All the electrics of a small battery cart should go in as one unit. Design what carries them. It lies on a steel deck under a cover 476 mm long, 164 mm wide and 180 mm high, with 1.5 mm walls. Datum: the cover's front outer face, its centreline and the deck.

- Two batteries, 181 x 77 x 167 mm and 5.6 kg each, stand side by side, centred at x = 132. Straps hold them to M6 threads in the deck at x = 23.5 and 240.5, y = ±38.5. A further M6 is at (392, -60).
- A circuit board is centred at x = 318, with M3 fixings at ±55 mm both ways.
- Cables come up at (402, 50) through a grommet 28 mm across.
- A charging socket and a fuse holder, both for 16 mm holes, must be reached from behind with the cover shut. The cover's rear has a notch from y = -71 to -17, 50 mm high.

Carts get bumped. 150 a year.

The straps pull the batteries down to the deck, so the tray only has to locate things. 1.5 mm sheet, laser-cut, folded and zinc-plated, is enough.

It runs from x = 10 to 470 and is 158 mm wide, which leaves 1.5 mm to the cover on each side. Lips 15 mm high stand beside the batteries only and leave them 0.5 mm a side, so a bump can't shift them sideways.

The rear end is folded up 60 mm as a panel. Socket and fuse sit in it at y = -30 and -58, 36 mm high, behind the notch. They stay on the tray when the cover opens, so no lead has to flex.

Four 4.2 mm holes take clinched standoffs for the board. The strap holes are 7 mm, loose enough to meet the deck's threads, and a 32 mm hole clears the grommet. The board can be wired to socket and fuse on the bench, and these go in with the batteries as one unit. The batteries' straps hold only to the deck, and until they are on, nothing on the tray itself keeps 11.2 kg from sliding off its open front end. So two webbing belts, 40 mm wide, go round batteries and tray together, at x = 90 and 170, and are buckled tight on top. They run right under the batteries, so the thin sheet bears little more than the board's end. The whole, some 12 kg, is lowered level by a handle on each belt. Then the belts are unbuckled and drawn out sideways from under the tray, one at a time, with a hand against the batteries. The handle sits beside the buckle, so only plain webbing has to pass under. Last, the tray is screwed down at (392, -60) and the straps go on. The belts are the fitter's tool: one pair serves every cart, and the tray needs no feature for them.

The part in build123d (millimetres):

```python
"""Battery tray. Carries batteries, board, fuse and charging socket.

Two belts round tray and batteries, at x = 90 and 170, lower all as one unit; they are drawn out afterwards.
"""

import math
from build123d import *

CABLE_HOLE = 24
BATTERY = (181, 77, 167)
BATTERY_X = 132
TRAY_X, TRAY_W, TRAY_T, TRAY_LIP, TRAY_WALL = (10, 470), 158, 1.5, 15, 60
STRAP_HOLE = 7
STRAP_SCREW = BATTERY[0] / 2 + 18
STRAP_SCREWS = [(BATTERY_X + i * STRAP_SCREW, j * BATTERY[1] / 2) for i in (-1, 1) for j in (-1, 1)]
TRAY_SCREW, TRAY_PORT, SOCKET_AT, FUSE_AT = (392, -60), (402, 50), (-30, 36), (-58, 36)
BOARD_X = 318
BOARD_HOLES = [(i * 55, j * 55) for i in (-1, 1) for j in (-1, 1)]
STANDOFF_D = 4.2


def outline(*corners):
    """A face through corners (x, y), or (x, y, radius) where it is rounded."""
    points, turns, edges = [Vector(c[0], c[1]) for c in corners], [], []
    for k, (corner, p) in enumerate(zip(corners, points)):
        a, b = (points[k - 1] - p).normalized(), (points[(k + 1) % len(points)] - p).normalized()
        r, half = corner[2] if len(corner) > 2 else 0, math.radians(a.get_angle(b)) / 2
        back = r / math.tan(half)
        turns.append((p + a * back, p + (a + b).normalized() * (r / math.sin(half) - r), p + b * back) if r else (p, None, p))
    for (start, middle, end), following in zip(turns, turns[1:] + turns[:1]):
        if middle is not None:
            edges.append(Edge.make_three_point_arc(start, middle, end))
        if (following[0] - end).length > 1e-6:
            edges.append(Edge.make_line(end, following[0]))
    return Face(Wire(edges))


def folded(t, *path):
    """Section of a sheet t thick that lies left of a square-cornered path; a corner is (x, y), or (x, y, inner radius) if that isn't t."""
    points, right, left = [Vector(p[0], p[1]) for p in path], [], []
    ways = [(b - a).normalized() for a, b in zip(points, points[1:])]
    for corner, p, before, after in zip(path, points, ways[:1] + ways, ways + ways[-1:]):
        turn, r = round(before.cross(after).Z), corner[2] if len(corner) > 2 else t
        across = p + Vector(0, 0, t).cross(before + after if turn else before)
        right.append((p.X, p.Y, {1: r + t, 0: 0, -1: r}[turn]))
        left.append((across.X, across.Y, {1: r, 0: 0, -1: r + t}[turn]))
    return outline(*right, *left[::-1])


def drill(d, places, plane=Plane.XY, depth=None):
    """Holes square to a plane: through, or depth to each side of it."""
    with Locations(*[plane.location * Pos(*p) for p in places]):
        Hole(d / 2, depth)


(front, rear), half, bend = TRAY_X, TRAY_W / 2, 2 * TRAY_T
wall = Plane.YZ.offset(rear)
with BuildPart() as tray:
    with BuildSketch(Plane.XZ):
        add(folded(TRAY_T, (front, 0), (rear, 0), (rear, TRAY_WALL)))
    extrude(amount=half - bend, both=True)
    fillet(tray.edges().filter_by(Axis.X).group_by(Axis.Z)[-1], 6)
    with BuildSketch(Plane.YZ.offset(BATTERY_X)):  # lips beside the batteries
        add(folded(TRAY_T, (-half, TRAY_LIP), (-half, 0), (half, 0), (half, TRAY_LIP)))
    extrude(amount=BATTERY[0] / 2, both=True)
    drill(STRAP_HOLE, STRAP_SCREWS + [TRAY_SCREW], depth=bend)
    drill(CABLE_HOLE + 8, [TRAY_PORT], depth=bend)
    drill(STANDOFF_D, [(BOARD_X + x, y) for x, y in BOARD_HOLES], depth=bend)
    drill(16.2, [SOCKET_AT, FUSE_AT], wall, bend)

result = tray.part
```
